Two small shafts lie side by side in a robot's wrist, one for bending it and one for turning the tool. Each takes its drive through a gear like this. One part number for both places is wanted.

- Shaft: 15.01 mm, ground; the gear is clamped between a 20 mm spacer at 0 and an M12 nut at 25 mm.
- Driving gears: 40 teeth, module 1, 20°, unshifted, 42 mm across the tips, both on one line 42 mm from the shaft. One has its teeth from 0 to 10 mm, the other from 15 to 25.
- Each place meshes with one of them and must clear the other. Ratio 40:44, play 0.06 mm.
- Room: a radius of 26.3 mm round the shaft at the spacer, a little more toward the nut.
- Up to 17 Nm, reversing, in oil.
- 2,000 a year in all.

The two driving gears lie in mirrored planes, so one gear serves both if it can be turned end for end. It is 25 mm long, the full clamped length, with 10 mm of teeth at one end. In one place the teeth face the spacer, in the other the nut.

The rest is a 26 mm hub. It passes the gear it doesn't mesh with at 42 − 21 − 13 = 8 mm, and leaves 3.2 mm of steel over the keyway.

The 44 teeth carry 17 / 0.022 = 773 N, about 200 MPa at the root over 10 mm. Case-hardened 16MnCr5 suits that. The keyway is broached right through, so the 5 × 18 key fits either way round: 2,267 N on 13 × 2 mm of flank is 87 MPa. After hobbing and hardening, bore and teeth are ground.

The part in CadQuery (millimetres):

```python
"""Wrist gear."""

import math
import cadquery as cq


def polar(radius, angle):
    return radius * math.cos(math.radians(angle)), radius * math.sin(math.radians(angle))


FIXED_PLAY = 0.06  # on fixed centres, where bores, run-out and a cold start take up to 0.04 of it
KEY_HEIGHT = {5: 5, 6: 6, 8: 7}  # DIN 6885, by width
K5 = 0.01
MODULE = 1
TEETH = 44
TEETH_LENGTH = 10
TIP = MODULE * (TEETH + 2)
WRIST_GEAR_LENGTH = 25
BEARING_SEAT = 15 + K5
HUB = 26
BORE = 15
EDGE = 0.5
PINION_KEY = (5, 18, 3)


def half_tooth(radius, pitch_radius, thickness, pressure):
    """Half the angle that an involute tooth takes at a radius."""
    angle = math.radians(pressure)
    roll = math.acos(min(1, pitch_radius * math.cos(angle) / radius))
    return math.degrees(thickness / 2 / pitch_radius + math.tan(angle) - angle - math.tan(roll) + roll)


def spur_flank(count=3):
    """The (radius, half the tooth's angle) of some points from the root to just over the tip."""
    r = MODULE * TEETH / 2
    thickness = MODULE * math.pi / 2 - FIXED_PLAY / 2
    root, top = r - 1.25 * MODULE, TIP / 2 + 0.05 * MODULE
    return [(q, half_tooth(q, r, thickness, 20)) for q in (root + (top - root) * k / (count - 1) for k in range(count))]


def spur_gaps():
    """The gaps between the teeth; a tooth stands on +x."""
    flank = spur_flank()
    root, top, step = flank[0][0], flank[-1][0], 360 / TEETH
    ring = cq.Workplane("XY").circle(top + 1).moveTo(*polar(root, flank[0][1] - step))
    for k in range(TEETH):
        up = [polar(q, k * step - a) for q, a in flank]
        down = [polar(q, k * step + a) for q, a in reversed(flank)]
        ring = (
            ring.lineTo(*up[0])
            .threePointArc(up[1], up[2])
            .lineTo(*down[0])
            .threePointArc(down[1], down[2])
        )
    return ring.close().extrude(TEETH_LENGTH)


def keyway_top(key, bore):
    return bore / 2 + KEY_HEIGHT[key[0]] - key[2] + 0.3


def keyway(key, bore, start, end):
    return cq.Workplane("XY", origin=(0, 0, start)).box(
        keyway_top(key, bore), key[0], end - start, centered=(False, True, False)
    )


# (radius, z) corners, every outside edge chamfered
outside, hub, bore = TIP / 2, HUB / 2, BORE / 2
blank = (
    cq.Workplane("XZ")
    .polyline([
        (bore + EDGE, 0),
        (outside - EDGE, 0),
        (outside, EDGE),
        (outside, TEETH_LENGTH - EDGE),
        (outside - EDGE, TEETH_LENGTH),
        (hub, TEETH_LENGTH),
        (hub, WRIST_GEAR_LENGTH - EDGE),
        (hub - EDGE, WRIST_GEAR_LENGTH),
        (bore + EDGE, WRIST_GEAR_LENGTH),
        (bore, WRIST_GEAR_LENGTH - EDGE),
        (bore, EDGE),
    ])
    .close()
    .revolve(360, (0, 0), (0, 1))
)

result = blank.cut(spur_gaps()).cut(keyway(PINION_KEY, BEARING_SEAT, 0, WRIST_GEAR_LENGTH))
```
